- Two sliding lock pins hold a press lid shut. Each passes through two fixed lugs of its own, and this bush lines each lug's bore.
- Pin: hardened, 49.8 mm in diameter, moved in and out at every cycle.
- Lug bores: 60 mm. The inner lug is 30 mm thick and the outer one 26 mm.
- On the outer lug's outer face sits the lock's housing, which must be centred on the pin. It has a recess 60.2 mm in diameter and 5 mm deep.
- In the inner lug the pin's full diameter enters by only 20 mm.
- Load: 63 kN across each bush with the pin at rest, 150,000 times.
- Foam dust and release agent are about. 48 a year.

The pin slides unloaded and then carries 63 kN standing still, so the bush needs a hard surface more than a bearing metal. I turn it from 16MnCr5, case-harden it and grind it. In the inner lug, 19 mm of full contact remains after the lead-in, which gives 63,000 / (19 × 49.8) = 67 MPa.

The bore is 50 mm and the outside 60.08 mm, for a press fit, so the wall is 5 mm. Pressing in closes the bore slightly, and the pin's 0.2 mm of play allows for it.

A length of 30 mm does two jobs. It ends flush in the inner lug. In the 26 mm outer lug it stands 4 mm proud and centres the lock's housing in its recess. One bush therefore serves all four places. Every edge has a 1 mm chamfer, for pressing in and for the pin's entry.

The part in FreeCAD (millimetres):

```python
"""Lug bush."""

import FreeCAD as App
import Part
from FreeCAD import Vector

LEAD = 1  # lead-in of bores, pins and bushes
FACING = 4
PRESS = 0.08
LOCK_D = 50
LOCK_BUSH_D = 60
LOCK_LUG_T = 30
LOCK_PILOT = 4  # the lug's bush stands so far into the housing, and centres it
LUG_BUSH_L = LOCK_LUG_T - FACING + LOCK_PILOT

bore = LOCK_D
outside = LOCK_BUSH_D
length = LUG_BUSH_L

bush = Part.makeCylinder((outside + PRESS) / 2, length)
bush = bush.cut(Part.makeCylinder(bore / 2, length + 2, Vector(0, 0, -1)))
bush = bush.makeChamfer(LEAD, [e for e in bush.Edges if isinstance(e.Curve, Part.Circle)])

result = bush
Part.show(result)
```
